A welding robot stands on a box-shaped riser whose corner posts and top beams are 90 mm square steel tubes with 4 mm walls and 8 mm corner radii; this part braces them, four times between posts and twice between beams, and each time fills a gap of 290 mm between two flat tube faces that close its ends. When the robot runs into the stop of its turning axis, it twists the riser with about 5.3 kN m, which puts up to 7 kN along a brace. The sides should lie flush with the neighbours, all of it is welded into one frame, and 3,600 are needed a year.

The load doesn't choose the section. A 90 x 90 x 4 tube has about 1,335 mm² of steel, so 7 kN gives 5 MPa. What decides is the flush fit: the same tube as the posts and beams lines up on all sides, and the whole frame comes from one stock size in S235, which welds without preheating.

The piece is sawn square to 290 mm, the full gap, with no notches. The neighbours' rounded corners leave a groove along the flush edges, and the weld fills it.

Both ends are closed by welding, so the air inside heats up with nowhere to go and would blow through the last run of weld. One 6 mm hole through one wall, 45 mm from an end, lets it out.

The model, in CadQuery:

```python
"""Riser rail."""

import cadquery as cq

TUBE, TUBE_T, TUBE_R = 90, 4, 8
RISER = 470
TUBE_LENGTH = RISER - 2 * TUBE
VENT_D = 6  # one in each closed tube

bore = (
    cq.Workplane("XY")
    .rect(TUBE - 2 * TUBE_T, TUBE - 2 * TUBE_T)
    .extrude(TUBE_LENGTH)
    .edges("|Z")
    .fillet(TUBE_R - TUBE_T)
)

vent = (
    cq.Workplane("XZ", origin=(0, TUBE / 2, TUBE / 2))
    .circle(VENT_D / 2)
    .extrude(TUBE_T + 1)
)

result = (
    cq.Workplane("XY")
    .rect(TUBE, TUBE)
    .extrude(TUBE_LENGTH)
    .edges("|Z")
    .fillet(TUBE_R)
    .cut(bore)
    .cut(vent)
)
```
